- Joins the end of a frame rail to the member that it butts against, in an indoor floor-standing cabinet.
- The rail is a steel C, 50 x 25 x 2, with 46 clear between its flanges and 21 clear between web and lips. It is painted, and these are its bare sizes.
- Both flanges have holes of 5 on a line 12.5 from the web's outer face. The nearest usable one lies 37.5 from the rail's end in four joints and 25 in the fifth.
- The seat is flat steel 2 thick, with holes of 5 at 12.5 either side of the rail's middle, on the same line.
- The part goes on the seat first; the rail then slides over it.
- Other pieces carry the weight. This joint stops the end from shifting, with up to 300 N along the rail.
- 4,000 a year.

The rail has to slide over the part and then be held from outside, so I make a U that fills the rail's end. It is 45.5 across, 0.5 less than the bare room between the flanges, and 16 wide, which leaves play between web and lips.

Paint of about 0.08 on each flange leaves 45.84 between them, so a U of the full 46 would bind by 0.16 even before the tolerances of bend and rail. At 45.5 across the legs, 0.34 is left for those; the screw from outside then draws its leg against the flange.

Galvanised sheet of 1.5, laser-cut and bent, needs no paint. The second bend wants a gooseneck punch, because the first leg already stands 45 high.

The base has two 6.6 holes at 25 centres. Tapping screws 6.3 pass them and cut their thread in the seat's 5 mm holes. Each leg has 3.8 pilots at 25 and 37.5 from the seat, so one part serves both hole positions. A 4.8 screw passes the rail's hole and bites in the leg. At 300 N its core of about 10 mm² sees 30 MPa in shear.

The part in CadQuery (millimetres):

```python
"""Cleat. Screwed to one member, it stands inside the end of the next."""

import cadquery as cq

SHEET, PLATE = 1.5, 2
WEB = 50
FLANGE = 25
PITCH = 25
HOLE_LINE = FLANGE / 2
CLEAT_LEG, CLEAT_WIDTH = 45, 16
FRAME_CLEAR = 6.6  # tapping screw 6.3
CLEAT_PILOT = 3.8  # tapping screw 4.8
CLEAT_PLAY = 0.25  # from each bare flange of the rail; its paint takes 0.08
SIDES = (-1, 1)


def block(width, bottom, radius):
    """A block up to the ends of the legs, with its two lower bends rounded."""
    return (
        cq.Workplane("XY", origin=(0, 0, bottom))
        .box(width, CLEAT_WIDTH, CLEAT_LEG - bottom, centered=(True, True, False))
        .faces("<Z")
        .edges("|Y")
        .fillet(radius)
    )


def circles(plane, spots, diameter):
    return cq.Workplane(plane).pushPoints(spots).circle(diameter / 2)


half = WEB / 2 - PLATE - CLEAT_PLAY
cleat = (
    block(2 * half, 0, 2 * SHEET)
    .cut(block(2 * (half - SHEET), SHEET, SHEET))
    .cut(circles("XY", [(side * HOLE_LINE, 0) for side in SIDES], FRAME_CLEAR).extrude(SHEET))
    .cut(circles("YZ", [(0, PITCH), (0, 1.5 * PITCH)], CLEAT_PILOT).extrude(half, both=True))
)

result = cleat
```
